The rod carries an air cylinder's force from the piston to the load. Lengths run from its load face.
- Load end: takes an M8 stud.
- Guide and seals: a PTFE-lined bush and nitrile lips for 16 f8. With the rod in, the gland begins at 8.0 mm.
- Piston end: a spacer, bore 12.1 and 1.5 thick, bears on the rod at 60.4 mm. Behind it sits the piston, bore 12 H7, whose O-ring seals on the rod at 64.0 mm. The piston's bore opens into a cone at 69.0 mm.
- An M8 countersunk screw holds the piston; its tip reaches forward to 56.0 mm. It is tightened to 20 N m and clamps with 10 kN, so the rod must be held by a spanner.
- Axial force: 1.3 kN working, 2.0 kN at proof pressure.
- Motion: 40 mm strokes at up to 500 mm/s.

Seals run on this surface, so it must be hard, smooth and true: C45, turned, ground to 15.93 mm and hard chromed up to 16 f8.

At 60.4 mm the rod steps down to an 11.97 mm pilot, 6.5 mm long. The pilot centres spacer and piston, passes fully under the O-ring and ends before the cone. The shoulder left by the step takes the clamp on about 70 mm², which is 143 MPa on the spacer.

Both ends have an M8 thread, full down to 13 mm, so one drill and one tap serve for load and piston. The countersink at the pilot end is 60 degrees and seats the tailstock centre.

Two flats, 14 mm across, take the spanner. They end at 7.5 mm, 0.5 mm before the gland, so they never reach the wiper in use. Tapered noses, 0.6 x 1.2 mm, lead the rod into its seals and the pilot into the piston's O-ring. The flats end in a sharp step, 0.97 mm high, that would nick the nitrile lips: when the gland goes on, a thin sleeve inside the lips must carry them past the flats.

CAD program (OpenSCAD, mm):

```openscad
// Piston rod.

$fn = 96;

STROKE = 40;
TRAVEL = STROKE + 0.3;  // between the stops: the stroke is held to +1/0
EDGE = 0.3;  // chamfer of turned edges
BOSS_SUNK = 1.5;  // below the mounting face
WIPER_LIP = 0.6;
WIPER_GROOVE_W = 1.2;
SEAL_BACK = 0.8;  // the land that backs the rod seal
SEAL_GROOVE_W = 2.6;
BUSH_STOP = 0.6;
BUSH_L = 6;
BUSH_SEAT = BUSH_L + 0.3;  // the piston never strikes the bush
SEAL_Z = WIPER_LIP + WIPER_GROOVE_W + SEAL_BACK;
ROD_SIZE = 16;
ROD_D = ROD_SIZE - 0.07;  // as ground; the chrome brings it to f8
ROD_OUT = 6.5;
ROD_FLATS = 14;
ROD_FLATS_L = 7.5;
ROD_NOSE = [0.6, 1.2];  // radial and axial lead-in at both ends
ROD_THREAD = 8;
ROD_THREAD_L = 13;
ROD_TAP = ROD_THREAD_L + 2;  // to the tap's tip
ROD_DRILL = 6.8;
ROD_DRILL_L = 17;
ROD_SINK = 9.2;
ROD_CENTRE = 60;  // the countersink at the pilot's end seats the tailstock
PISTON_BORE = 12;  // H7
PILOT_D = PISTON_BORE - 0.03;
PILOT_L = 6.5;
ROD_COVER_L = SEAL_Z + SEAL_GROOVE_W + BUSH_STOP + BUSH_SEAT;
FRONT_STOP = BOSS_SUNK + ROD_COVER_L;
SHOULDER_X = FRONT_STOP + TRAVEL;
ROD_L = ROD_OUT + SHOULDER_X;

rod = ROD_D / 2;
pilot = PILOT_D / 2;
drill = ROD_DRILL / 2;
end = ROD_L + PILOT_L;
point = ROD_DRILL_L + drill / tan(70);
eps = 0.01;

module turned_rod() {
    rotate_extrude()
        polygon([
            [0, 0], [rod - ROD_NOSE[0], 0], [rod, ROD_NOSE[1]],
            [rod, ROD_L - EDGE], [rod - EDGE, ROD_L],
            [pilot, ROD_L], [pilot, end - ROD_NOSE[1]],
            [pilot - ROD_NOSE[0], end], [0, end]
        ]);
}

// Countersunk, tapped and drilled upwards from z = 0
module tapped_hole(angle) {
    slope = tan(angle / 2);
    rotate_extrude()
        polygon([
            [0, -eps], [ROD_SINK / 2 + eps * slope, -eps],
            [ROD_THREAD / 2, (ROD_SINK - ROD_THREAD) / 2 / slope],
            [ROD_THREAD / 2, ROD_TAP], [drill, ROD_TAP],
            [drill, ROD_DRILL_L], [0, point]
        ]);
}

module piston_rod() {
    difference() {
        turned_rod();
        tapped_hole(90);
        translate([0, 0, end])
            mirror([0, 0, 1])
                tapped_hole(ROD_CENTRE);
        for (a = [0, 180])
            rotate([0, 0, a])
                translate([ROD_FLATS / 2, -ROD_SIZE / 2, -eps])
                    cube([ROD_SIZE, ROD_SIZE, ROD_FLATS_L + eps]);
    }
}

piston_rod();
```
